A fan's inlet faces up, where people reach over it and lean on it. The guard keeps them off the wheel and lets the air in. Heights in mm from the inlet plate's flange, positions from the fan's axis.

- Fixing: M4 threads under the flange on radius 195, at ±22.5 and ±157.5°.
- Shaft's end, turning: height 10, on the axis.
- The inlet plate rises inward from radius 187 to a crest 19 high at radius 138; the mouth inside it has radius 130.
- A terminal box, 29 high, has its nearest corner at (-92, -137).
- Room above: 40.
- A 12 mm test finger must not reach the wheel, and 200 N from a hand must not push the guard onto the shaft.
- Removable for cleaning. 2,000 a year.

I punch the mesh and outline from 1.5 mm DC01, fold the lips and legs, and powder coat the guard. Standard punches do it all.

The holes are 11 mm square with 2 mm webs, so a 12 mm finger stays out while 72% of that mesh is open. Over the shaft, a 130 mm square has 4.5 mm holes instead. The top is 28 high, which leaves 16.5 mm above the shaft's end and 7.5 above the crest, so the test finger can't get in from the side either. I estimate a sag of 11 mm at 250 N, resting on the crest, still to be tested.

The outline is a hexagon because of the terminal box. Its slanting sides lie 163 from the axis and pass the box's corner with 1.6 mm to spare. Lips 8 mm deep stiffen the edges. Two upright sides run down into 20 mm legs, arched over the plate, with a foot at each thread.

The part in CadQuery (millimetres):

```python
"""Guard."""

import cadquery as cq
from math import cos, radians, sin, tan

M4_CLEAR = 4.5
SCREW_R = 195
GUARD_ANGLES = (22.5, 157.5, 202.5, 337.5)
GUARD_T = 1.5  # 16.5 over the shaft's end; it sags 5 under 100 N, and 11 under 250 N, lying on the mouth's crest
GUARD_W, GUARD_SLANT, GUARD_H, LIP = 348, 163, 28, 8  # SLANT: from the axis to a slanting side
FOLD = 2 * GUARD_T  # outside radius of the guard's folds
MESH, MESH_WEB, FINE = 13, 2, 5  # the middle 2 x FINE cells each way are quartered
MESH_ROWS = (13, 13, 13, 13, 13, 13, 12, 10, 9, 7, 5, 3, 1)  # cells in half a row, from the middle out
LEG_W, LEG_R = 20, 8
SLOT_L, SLOT_PITCH, SLOT_ARC = 20, 40, 50  # ARC: degrees of the fold
LEG_X, LEG_Y = SCREW_R * cos(radians(GUARD_ANGLES[0])), SCREW_R * sin(radians(GUARD_ANGLES[0]))
SLOTS = (4, 3)  # along a slanting fold, and an upright one
SIDE, APEX = GUARD_W / 2 - FOLD, (GUARD_SLANT - FOLD) / cos(radians(30))  # the flat top, inside the folds
SHOULDER = APEX - SIDE * tan(radians(30))
LIP_BACK = SHOULDER - LEG_Y - LEG_W / 2  # the lips end short of the corners
GUARD_TOP = [(SIDE, -SHOULDER), (SIDE, SHOULDER), (0, APEX), (-SIDE, SHOULDER), (-SIDE, -SHOULDER), (0, -APEX)]


def polar(r, angles):
    return [(r * cos(radians(a)), r * sin(radians(a))) for a in angles]


def corners(x, y):
    return [(-x, y), (x, y), (-x, -y), (x, -y)]


def foot(width, reach, t):
    """A round-ended foot on z = 0, folded out from a wall whose outside is x = 0; its hole lies at reach."""
    tab = (
        cq.Workplane("XZ")
        .moveTo(-t, 4 * t)
        .lineTo(-t, 2 * t)
        .tangentArcPoint((t, 0), relative=False)
        .lineTo(2 * reach, 0)
        .lineTo(2 * reach, t)
        .lineTo(t, t)
        .tangentArcPoint((0, 2 * t), relative=False)
        .lineTo(0, 4 * t)
        .close()
        .extrude(width / 2, both=True)
        .edges("|Z and >X")
        .fillet(width / 2 - 1)
    )
    return tab.cut(cq.Workplane("XY", origin=(reach, 0, 0)).circle(M4_CLEAR / 2).extrude(t))


t = GUARD_T
cells = [(i, j) for j, n in enumerate(MESH_ROWS) for i in range(n) if max(i, j) >= FINE]

guard = cq.Workplane("XY", origin=(0, 0, GUARD_H)).polyline(GUARD_TOP).close().extrude(-t)

for start, end in zip(GUARD_TOP, GUARD_TOP[1:] + GUARD_TOP[:1]):  # a lip on each side, slotted along its fold
    a, b = cq.Vector(*start, GUARD_H), cq.Vector(*end, GUARD_H)
    along = (b - a).normalized()
    across = cq.Plane(origin=(a + b) * 0.5, xDir=along.cross(cq.Vector(0, 0, 1)), normal=along * -1)
    lip = (
        cq.Workplane(across)
        .moveTo(-t, 0)
        .lineTo(0, 0)
        .tangentArcPoint((FOLD, -FOLD), relative=False)
        .lineTo(FOLD, -LIP)
        .lineTo(FOLD - t, -LIP)
        .lineTo(FOLD - t, -FOLD)
        .tangentArcPoint((0, -t), relative=False)
        .lineTo(-t, -t)
        .close()
        .extrude((b - a).Length / 2 - LIP_BACK, both=True)
    )
    count = SLOTS[abs(along.x) < 0.1]
    for k in range(count):
        slot = (
            cq.Workplane(across)
            .workplane(offset=(k - (count - 1) / 2) * SLOT_PITCH)
            .center(0, -FOLD)
            .polyline([(0, 0), *polar(2 * FOLD, (45 - SLOT_ARC / 2, 45 + SLOT_ARC / 2))])
            .close()
            .extrude(SLOT_L / 2, both=True)
        )
        lip = lip.cut(slot)
    guard = guard.union(lip)

# legs, arched over the inlet plate
inner, outer = LEG_Y - LEG_W / 2, LEG_Y + LEG_W / 2
leg = (
    cq.Workplane("YZ", origin=(GUARD_W / 2 - t, 0, 0))
    .moveTo(inner, FOLD)
    .lineTo(inner, GUARD_H - LIP - LEG_R)
    .tangentArcPoint((inner - LEG_R, GUARD_H - LIP), relative=False)
    .lineTo(outer, GUARD_H - LIP)
    .lineTo(outer, FOLD)
    .close()
    .extrude(t)
    .union(foot(LEG_W, LEG_X - GUARD_W / 2, t).translate((GUARD_W / 2, LEG_Y, 0)))
)
guard = guard.union(leg.mirror("XZ", union=True).mirror("YZ", union=True))

mesh = (
    cq.Workplane("XY")
    .pushPoints([p for i, j in cells for p in corners((i + 0.5) * MESH, (j + 0.5) * MESH)])
    .rect(MESH - MESH_WEB, MESH - MESH_WEB)
    .rarray(MESH / 2, MESH / 2, 4 * FINE, 4 * FINE)
    .rect(MESH / 2 - MESH_WEB, MESH / 2 - MESH_WEB)
    .extrude(2 * GUARD_H)
)

result = guard.cut(mesh)
```
